- Fills the space between the upper end of a transformer's outermost winding and the bobbin's flange, and holds that winding's two leads.
- Another output winding lies under a 0.15 mm film and ends 4.3 mm from the flange. Creepage between the two must be 8 mm or more. Both outputs need equal winding lengths.
- Seat: the film, 56.9 × 81.1 mm in plan, corner radius 15.8 mm. The winding beside it is 2.5 mm deep, and a cloth wrap goes over both.
- Datum: the coil's middle, rear towards +y. Solder points lie behind the coil at x = 11.4 and 18.6.
- The start comes from the winding's inner face, the finish from its outer face. Both are the winding's own 0.5 mm enamelled wire, in PTFE sleeves 1 mm across.
- A tug on a lead must not reach the winding.
- 20,000 a year; up to 130 °C.

Two things set this ring: a surface path and two leads. Equal winding lengths call for the same 4.3 mm as the winding below. Round the film that makes 4.3 + 0.15 + 4.3 = 8.75 mm, above the 8 mm asked.

It is narrow film tape, wound up to 2.5 mm to stay level with the copper. Tape can be laid over a lead, which a ready-made ring could not do.

Each lead has a passage of 1.1 × 1.5 mm through the full width, which leaves a 1 mm sleeve little play before varnish fills it. The start's passage, at x = 12.4, is open to the film, since the lead is laid first and the tape wound over it. The finish's, at x = 17.6, is open to the outside; that lead is taped down last, under the wrap. Both stand 1 mm beside their solder points, so the leads hardly bend sideways. The ring alone does not stop a tug: varnish does not bond to PTFE, and the wire can slide in its sleeve, so a pull would reach the winding's end turn. Each lead is therefore anchored by a loop of adhesive polyester tape round the enamelled wire where it leaves its turn, below the sleeve, which still covers the wire over the full 4.3 mm. The start's loop has both tails bound under the first ten turns. The finish's tape is laid sticky side up before the last ten turns, then folded back over the wire and stuck down on them, under the wrap. The ten turns share the pull and take it off the end turn.

The part in FreeCAD (millimetres):

```python
"""Outer lead margin. The origin is on the coil's axis; z = 0 is the ring's lower face, at the winding's upper end."""

import FreeCAD as App
import Part
from FreeCAD import Vector
from math import sqrt

CORE_W = 96
STACK = 54
LEG = CORE_W / 6
TUBE_X = LEG + 1.7
TUBE_Y = STACK / 2 + 1.6
TUBE_R = 1.5
PITCH = 7.5
SECONDARY_MARGIN = 4.3
ROUNDING = 1.2  # the wire lies tight at the corners and bows 9% on the flats, so the radius grows faster than the build
CROSSOVER = 1.2  # more build outside the core, where the primary's taps cross its layers
BARRIER = (7.7, 8.1)
SECONDARY_OUTER = (10.75, 13.25)
PASSAGE_W, PASSAGE_L, LEAD_IN = 1.1, 1.5, 0.5  # room of a sleeve under the tape, and its middle from a winding's face
POLE_X = 3.6
BAR_T = 0.91
MODULE_X = 2 * PITCH
# The ring only guides the leads: a tape loop held by the winding's turns anchors each wire
LEADS = [  # x of the pole, flank of its hook along x, build
    (MODULE_X - POLE_X, 1, SECONDARY_OUTER[0] + LEAD_IN),  # start, S2 0V
    (MODULE_X + POLE_X, -1, SECONDARY_OUTER[1] - LEAD_IN),  # finish, S2 115V
]


def contour(build):
    """Half width, half depth and corner radius of the coil at this build."""
    head = build + CROSSOVER * min(1, build / BARRIER[0])
    return TUBE_X + build, TUBE_Y + head, TUBE_R + ROUNDING * head


def block(build, height):
    """The coil out to this build, as a solid block with rounded corners."""
    x, y, radius = contour(build)
    box = Part.makeBox(2 * x, 2 * y, height, Vector(-x, -y, 0))
    return box.makeFillet(radius, [e for e in box.Edges if e.BoundBox.ZLength > height / 2])


def on_head(x, build):
    """How far out the coil's front or rear lies, at this x and build."""
    half_x, half_y, radius = contour(build)
    return half_y - radius + sqrt(radius ** 2 - max(0, abs(x) - half_x + radius) ** 2)


def lead_at(pole_x, flank, build):
    """Where a lead rises, in plan: in line with one flank of its pole's hook."""
    x = pole_x + flank * (BAR_T + PASSAGE_W) / 2
    return Vector(x, on_head(x, build), 0)


def passage(place, height):
    """Room for a sleeved lead: an upright slot, long in y."""
    r = PASSAGE_W / 2
    s = PASSAGE_L / 2 - r
    a, b, c, d = [place + Vector(x, y, 0) for x, y in ((r, -s), (r, s), (-r, s), (-r, -s))]
    wire = Part.Wire([
        Part.LineSegment(a, b).toShape(),
        Part.Arc(b, place + Vector(0, s + r, 0), c).toShape(),
        Part.LineSegment(c, d).toShape(),
        Part.Arc(d, place + Vector(0, -s - r, 0), a).toShape(),
    ])
    return Part.Face(wire).extrude(Vector(0, 0, height))


def layer(builds, height, leads):
    """A winding or tape, wound over these sleeved leads: they run through a margin."""
    inside, outside = builds
    ring = block(outside, height).cut(block(inside, height))
    for lead in leads:
        ring = ring.cut(passage(lead_at(*lead), height))
    return ring


result = layer(SECONDARY_OUTER, SECONDARY_MARGIN, LEADS)
Part.show(result)
```
